When a robot's thumb bends, this link makes its outer joint follow. Datum: the bend axis with the thumb closed; y to the back, z to the tip.

It joins two 2.5 mm pins. One, on the carrier, is at y 5.2, z -1.9. The other, in the tip, is at y -9.9, z 45.1. It runs in the thumb's middle plane, through a slot 2.4 mm wide in the tip.

The straight way is blocked by a motor, 12 mm across, with its axis at y -7, from z 5 to 38. Behind the link, the thumb's cover leaves room up to y 5.8 at its lower edge, z 10.6, and y 3.8 at z 40. Towards the motor the closed thumb is the tightest position; towards the cover it is the open thumb, in which the link stands about 3 mm nearer the tip.

The link is pulled with up to 67 N, many thousands of times, and the fingertip must not sag noticeably. Greased pins, indoor air. Quantity: 200 a year.

The link has to go round the motor, so it becomes a hook: up behind the motor, then forward over its end. In the closed thumb it clears the motor's back by about 1.2 mm and its end by just under 0.5 mm. In the open thumb it clears the cover's lower edge by only about 0.2 mm, so the band must not grow towards the back.

A hook is loaded in bending. Its corner lies about 8.6 mm off the line between the pins, so 67 N gives 575 N mm. The band is 2.6 mm wide and 2 mm thick: 575 / 2.25 = 256 MPa, and about 370 at the inside of the 3 mm bend, the direct pull included. Soft 304 would begin to yield there. Hard-rolled 301 strip has ample reserve.

A 2 mm sheet leaves 0.2 mm a side in the tip's slot. The shape is flat, so it is cut by laser. The beam does not leave a bearing surface, so both eyes are drilled and reamed to 2.53 mm in a jig and countersunk. The eyes are 4.4 mm across.

The model, in CadQuery:

```python
"""Thumb link. Lies flat, X and Y being the thumb's Y and Z."""

import math
import cadquery as cq

LINK_PIN_D = 2.5
PIN_PLAY = 0.03
EYE_R = 2.2
EYE_LEAD_IN = 0.2
LINK_T = 2
TIP_AT, THUMB_ANCHOR_ARM, THUMB_LEVER_ARM, TIP_POSE = (-3, 46.3), (5.5, -110), (7, 82), 18
HOOK, HOOK_R, HOOK_W = ((4.3, 5), (1.4, 39.7), (-6.6, 39.9)), 3, 2.6  # corners of the thumb link, which passes over the motor


def polar(radius, angle, centre=(0, 0)):
    """The point at that angle from +Z towards -Y."""
    return centre[0] - radius * math.sin(math.radians(angle)), centre[1] + radius * math.cos(math.radians(angle))


def bearing(start, end):
    return math.degrees(math.atan2(start[0] - end[0], end[1] - start[1]))


def turned(point, angle, centre=(0, 0)):
    return polar(math.hypot(*point), bearing((0, 0), point) + angle, centre)


THUMB_ANCHOR, THUMB_LEVER = polar(*THUMB_ANCHOR_ARM), polar(*THUMB_LEVER_ARM)
THUMB_LINK_END = turned(THUMB_LEVER, TIP_POSE, TIP_AT)

spine = cq.Wire.makePolygon([THUMB_ANCHOR, *HOOK, THUMB_LINK_END]).fillet(HOOK_R)
eyes = [THUMB_ANCHOR, THUMB_LINK_END]

link = (
    cq.Workplane("XY")
    .newObject(spine.offset2D(HOOK_W / 2))
    .toPending()
    .extrude(LINK_T)
    .pushPoints(eyes)
    .circle(EYE_R)
    .extrude(LINK_T)
    .pushPoints(eyes)
    .circle((LINK_PIN_D + PIN_PLAY) / 2)
    .cutBlind(LINK_T)
)

# lead-in at both ends of the pin holes, the smallest circles of the link
result = link.edges("%CIRCLE").edges(cq.selectors.RadiusNthSelector(0)).chamfer(EYE_LEAD_IN)
```
